This strip carries the winding of a curved potentiometer track in an aircraft fuel gauge sender. Datum: the wiper's axis and the base's upper face.
- Wire: nickel-chromium, 0.15 mm, resistivity 1.09 µohm·m, wound round the strip in spaced turns.
- Resistance: 201 ohm over the middle 64°, with 10° more winding at each end for trimming.
- The wiper's contact runs on the winding's top edge, at 30 mm radius and 15.7 mm height.
- Behind the strip stands a moulded wall: 30.7 mm inside radius at its foot along the winding, opening upward with 1° of draft, and seats at about 30.5 mm for the strip's ends.
- M2 screws through the wall at 48° either side of the middle, 9.5 mm high, with 4 mm heads on the strip.
- The winding is put on flat. 1,000 a year.

The strip must insulate, hold fine wire without cutting it, and bend after winding. Hard vulcanised fibre does this. It is blanked in a die, which leaves no char as a laser would, wound flat and varnished, then formed hot to a 30 mm mean radius.

Its section sets the resistance of each turn. At 12 x 1 mm a turn takes 26.5 mm of wire, or 1.63 ohm, so 201 ohm needs 123 turns at 0.27 mm pitch, with 0.12 mm between wires. A strip of half the height would need a pitch just under the wire's own 0.15 mm, and the turns would touch.

It spans 53° either side of the middle. The 2.2 mm screw holes at 48° keep the screw heads about 1 mm clear of the winding, which ends at 42°. The back, at 30.5 mm radius, rests on the end seats, so the wire behind it reaches 30.65 mm. The wall's draft has opened it to 30.76 mm at the winding's lower edge, which leaves at least 0.1 mm.

The part in CadQuery (millimetres):

```python
"""Resistance card. The origin is on the wiper's axis at the strip's mid-height, 9.5 mm above the base's upper face."""

from math import cos, radians, sin
import cadquery as cq

TRACK_R = 30
CARD_T = 1
CARD_H = 12
CARD_HALF = 53
CARD_SCREWS = 48
M2_HOLE = 2.2


def polar(r, angle):
    return r * cos(radians(angle)), r * sin(radians(angle))


WALL_R = TRACK_R + CARD_T / 2


def sector(r0, r1, start, end):
    middle = (start + end) / 2
    return (
        cq.Workplane("XY")
        .moveTo(*polar(r0, start))
        .lineTo(*polar(r1, start))
        .threePointArc(polar(r1, middle), polar(r1, end))
        .lineTo(*polar(r0, end))
        .threePointArc(polar(r0, middle), polar(r0, start))
        .close()
    )


card = sector(TRACK_R - CARD_T / 2, WALL_R, -CARD_HALF, CARD_HALF).extrude(CARD_H / 2, both=True)
for side in (1, -1):
    radial = cq.Plane(
        origin=(0, 0, 0),
        xDir=(0, 0, 1),
        normal=(*polar(1, side * CARD_SCREWS), 0),
    )
    card = card.cut(cq.Workplane(radial).circle(M2_HOLE / 2).extrude(2 * TRACK_R))

result = card
```
